On the right of a mobile robot, the rear wheel's axle sits lower than the driven axle. This part hangs between them and carries the wheel's stub. Positions are from the driven axle, depths outward from the part's mounting face.

- Driven axle: runs in a ball bearing, 30 × 55 × 13.
- Stub: 33 mm forward, 70 below. Its head is 44 mm across, and an M10 countersunk screw draws it in from behind.
- Two posts with M8 threads: 105 mm forward, 22 and 70 below.
- Chain, 17 mm wide, its middle 22.5 mm deep, on sprockets of 21 and 14 teeth (12.7 pitch). It needs a guard.
- A sliding shoe, 26 × 18 and 17 high, tightens the chain's front run by an M6 screw.
- The wheel's rollers begin 38 mm deep.
- Wheel load 2.4 kN with shocks, 72 mm deep.
- Two a year.

The wheel load stands 59 mm outside a 13 mm plate, which makes 2400 × 0.059 = 142 N m at the stub. The plate can't be much thicker, because the chain's edge runs 14 mm deep. I therefore take 7075 and mill plate and guard from one block.

The bearing is pressed in across the full 13 mm. The stub's head sits 4 mm deep in a 44 mm seat, so the seat carries the side load and the M10 screw only pulls.

The guard is a 4 mm wall, 20 mm high, round both sprockets, with inner radii of 52 and 38 mm. That leaves about 3.5 mm round the chain. It ends 33 mm deep, 5 mm short of the rollers. On the front run it widens to a 32 mm boss with a pocket for the shoe and the M6 thread behind it.

The model, in CadQuery:

```python
"""Right drop plate."""

import math
import cadquery as cq

CLEAR = {3: 3.4, 4: 4.5, 5: 5.5, 6: 6.6, 8: 9, 10: 11}  # ISO 273, medium
SUNK_HEAD = 2.24  # ISO 10642, times the thread
BEARINGS = {"608": (8, 22, 7), "6004": (20, 42, 12), "6006": (30, 55, 13), "6204": (20, 47, 14), "NKI15": (15, 27, 16), "6805": (25, 37, 7), "6807": (35, 47, 7)}  # bore, outside, width
RING_FIT = 0.01  # the interference of a bearing's ring: k5 on the shaft, N7 in the seat
SEATS = {size: (bore + RING_FIT, outside - RING_FIT, width) for size, (bore, outside, width) in BEARINGS.items()}
LEAD_IN = 0.5
AXLE_Z = 200
OMNI_D = 260
DROP = AXLE_Z - OMNI_D / 2
DROP_AHEAD = 33
DROP_T = 13
DROP_C = math.hypot(DROP, DROP_AHEAD)
GUARD_RS, GUARD_WALL, GUARD_H = (52, 38), 4, 20  # the wall round the drop chain
DROP_SHOE = (26, 18, 17)
DROP_SHOE_CORNER = 5
DROP_SHOE_PLAY = 0.2
DROP_SHOE_AT, DROP_SHOE_SCREW = (42, 33.5), (6, 35)  # along the line of centres, and from it to the nose, for a new chain; at 27 it has taken up 4.8
DROP_BOSS_W, DROP_BOSS_WALL = 32, (61, 73)  # the guard's boss for the shoe and its screw, from the line of centres
DROP_POSTS = ((-105, -70), (-105, -22))
STUB_HEAD = 44
STUB_SEAT = 4
UP = (0, 0, 1)
BOTH = (-1, 1)
near = cq.selectors.NearestToPointSelector


def polar(r, angle):
    return r * math.cos(math.radians(angle)), r * math.sin(math.radians(angle))


def egg(plane, r0, r1, length):
    """The outline round two circles, at the origin and at x = length."""
    lean = math.degrees(math.asin((r0 - r1) / length))
    a, (x, y) = polar(r0, 90 - lean), polar(r1, 90 - lean)
    b = (length + x, y)
    c, d = (b[0], -b[1]), (a[0], -a[1])
    return (
        cq.Workplane(plane)
        .moveTo(*a)
        .threePointArc((-r0, 0), d)
        .lineTo(*c)
        .threePointArc((length + r1, 0), b)
        .close()
    )


def block(plane, length, width):
    """A round-cornered block as high as the guard, from the plane's origin along x."""
    return (
        cq.Workplane(plane)
        .center(length / 2, 0)
        .rect(length, width)
        .extrude(GUARD_H)
        .edges("|Z")
        .fillet(DROP_SHOE_CORNER)
    )


DROP_SHOE_TURN = math.degrees(math.acos((GUARD_RS[0] - GUARD_RS[1]) / DROP_C))  # square to the guard's wall


def drop_shoe_place(hand):
    """On the plate's face and the line of centres; x runs out through the chain's front run."""
    line = cq.Plane((0, 0, DROP_T), (-hand * DROP_AHEAD, -DROP, 0), UP)
    place = cq.Plane(line.toWorldCoords((DROP_SHOE_AT[0], 0, 0)), line.xDir, UP)
    return place.rotated((0, 0, -hand * DROP_SHOE_TURN))


def drop_plate(hand):
    """Hangs on the driven axle, carries the omni wheel's stub and guards its chain; hand is 1 on the left, where its x points to the rear."""
    (y0, z0), (y1, z1) = DROP_POSTS
    stub = (-hand * DROP_AHEAD, -DROP)
    big, small = (r + GUARD_WALL + 2 for r in GUARD_RS)
    plan = ((big, big, big - 2), (-30, big, 40), (y1 - 14, z1 + 10, 12), (y0 - 14, z0 - 14, 12), (-DROP_AHEAD - 18, -DROP - small, 35), (24 - DROP_AHEAD, -DROP - small, 35), (big, -20, 40))
    plate = cq.Workplane("XY").polyline([(hand * y, z) for y, z, r in plan]).close().extrude(DROP_T)
    for y, z, r in plan:
        plate = plate.edges(near((hand * y, z, DROP_T / 2))).fillet(r)

    # bearing seat, stub seat and post holes
    plate = (
        plate.faces(">Z")
        .workplane(origin=(0, 0, DROP_T))
        .pushPoints([(0, 0)])
        .hole(SEATS["6006"][1])
        .pushPoints([(hand * y, z) for y, z in DROP_POSTS])
        .hole(CLEAR[8])
        .moveTo(*stub)
        .circle(STUB_HEAD / 2)
        .cutBlind(-STUB_SEAT)
        .edges(near((0, 0, DROP_T)) + near((*stub, DROP_T)))
        .chamfer(LEAD_IN)
    )
    plate = plate.faces("<Z").workplane(origin=(*stub, 0)).cskHole(CLEAR[10], SUNK_HEAD * 10, 90)

    # chain guard, with the boss for the shoe
    guard = cq.Plane((0, 0, DROP_T), (*stub, 0), UP)
    boss, (floor, face) = drop_shoe_place(hand), DROP_BOSS_WALL
    roots = [boss.toWorldCoords((sum(GUARD_RS) / 2 + GUARD_WALL, i * DROP_BOSS_W / 2, GUARD_H / 2)).toTuple() for i in BOTH]
    screw = cq.Plane(boss.toWorldCoords((face, 0, GUARD_H / 2)), UP, boss.xDir)
    wall = (
        egg(guard, *(r + GUARD_WALL for r in GUARD_RS), DROP_C)
        .extrude(GUARD_H)
        .union(block(boss, face, DROP_BOSS_W))
        .edges(near(roots[0]) + near(roots[1]))
        .fillet(9)
        .cut(egg(guard, *GUARD_RS, DROP_C).extrude(GUARD_H))
        .cut(block(boss, floor, DROP_SHOE[1] + 2 * DROP_SHOE_PLAY))
        .cut(cq.Workplane(screw).circle(DROP_SHOE_SCREW[0] / 2).extrude(-(face - floor + 1)))
    )
    return plate.union(wall)


result = drop_plate(-1)
```
